Inside a robot arm's hollow foot, a connector has to hang in the middle so that the arm can be unplugged from its column. Design its support.

The foot has an internal ledge, open to 116 mm and surrounded by a 150 mm bore. It offers two M5 threads on the y axis, 130 mm apart. The connector's threaded body is 32 mm and points down. Its flange, 36 x 56 mm, rests on top and has two screw holes for M4 on the y axis, 46 mm apart. A 10 mm air hose and a cable pass down beside it at x = 32 and must not be touched. The plug is drawn home by its own ring, so the support carries only cable weight and tugs of about 50 N. Dry interior, 100 a year.

A flat strip across the ledge is enough. It is 142 mm long, so it drops into the 150 mm bore, and 42 mm wide, which leaves 6 mm to the air hose.

The narrow place is beside the connector's hole. At 32.6 mm that hole leaves 9.4 mm of metal in all. A 50 N tug enters at the two M4 screws and gives 25 x 42 = 1,050 N mm; on 3 mm sheet that is 1,050 / (9.4 x 3² / 6) = 74 MPa, even if the connector's flange helped not at all.

The M4 threads are tapped through the sheet, which saves loose nuts under it. Two 5.5 mm holes take the M5 screws. Galvanised sheet needs no paint in a dry interior, so the strip is ready once it is laser-cut and tapped.

The part in FreeCAD (millimetres):

```python
"""Socket bridge."""

import FreeCAD as App
import Part
from FreeCAD import Vector

BRIDGE = (42, 142, 3)
BRIDGE_PITCH = 130
ARM_SOCKET = 32
ARM_SOCKET_PITCH = 46
CLEAR = {3: 3.4, 4: 4.5, 5: 5.5, 6: 6.6, 8: 9, 12: 13.5}


def holes(size, pitch):
    """A pair of through holes on the long axis of the bridge."""
    return [Part.makeCylinder(size / 2, BRIDGE[2] + 2, Vector(0, y, -1)) for y in (pitch / 2, -pitch / 2)]


BRIDGE_TAPS = holes(4, ARM_SOCKET_PITCH)
BRIDGE_HOLES = holes(CLEAR[5], BRIDGE_PITCH)

bridge = Part.makeBox(*BRIDGE, Vector(-BRIDGE[0] / 2, -BRIDGE[1] / 2, 0))
upright = [e for e in bridge.Edges if e.BoundBox.ZLength > BRIDGE[2] / 2]
bridge = bridge.makeFillet(6, upright)

socket = Part.makeCylinder(ARM_SOCKET / 2 + 0.3, BRIDGE[2] + 2, Vector(0, 0, -1))
bridge = bridge.cut([socket] + BRIDGE_TAPS + BRIDGE_HOLES)

result = bridge
Part.show(result)
```
